In a motor burette this part carries the carriage's motion up to the piston, pushing with up to 240 N and pulling with up to 60 N over a 60 mm stroke. Its lower end stands in a 6.0 mm seat, 6 mm deep, where an M3 screw enters it by 6 mm from below; its upper end carries a 13 mm pot magnet with an M3 stud 7 mm long, seated 137.5 mm above the floor of the lower seat. On the way it passes a sleeve of 6.5 mm bore that turns about it, and a wiper made for a 6 mm rod, with splashes of dilute acid possible; 300 a year.

A slender rod under 240 N raises the question of buckling first. At 5.96 mm diameter its second moment is 62 mm⁴. Taken as fixed below and free above over 131.5 mm, it buckles at π² × 193,000 × 62 / (4 × 131.5²), about 1,700 N, seven times the load.

I choose stainless steel 303, which turns and taps well and stands occasional splashes if they are wiped off. The ends are turned and tapped, then the whole length is ground centreless, because the wiper runs on it. The diameter leaves 0.04 mm in the seat and about 0.27 mm a side in the turning sleeve.

Both ends are alike, with M3 threads 9 mm deep, so the rod can't be fitted the wrong way round and the 7 mm stud doesn't bottom. Chamfers of 0.3 mm lead it into seat and wiper.

The model, in CadQuery:

```python
"""Piston rod."""

import cadquery as cq

LEAD_IN = 0.3
PITCH = {2: 0.4, 2.5: 0.45, 3: 0.5, 4: 0.7, 5: 0.8, 6: 1, 8: 1.25}
ROD_D = 6
ROD_THREAD = 9
PISTON_ROD_L = 137.5


def tapped(body, face, size, depth):
    """A blind tapped hole in the middle of a face, with its tap drill running on below the thread."""
    pitch = PITCH[size]
    return (
        body.faces(face)
        .workplane(origin=(0, 0, 0))
        .cboreHole(size - pitch, size, depth, depth + 3 * pitch)
    )


ROD_FIT = ROD_D - 0.04

rod = (
    cq.Workplane("XY")
    .circle(ROD_FIT / 2)
    .extrude(PISTON_ROD_L)
    .edges("%CIRCLE")
    .chamfer(LEAD_IN)
)
for face in ("<Z", ">Z"):
    rod = tapped(rod, face, 3, ROD_THREAD)

result = rod
```
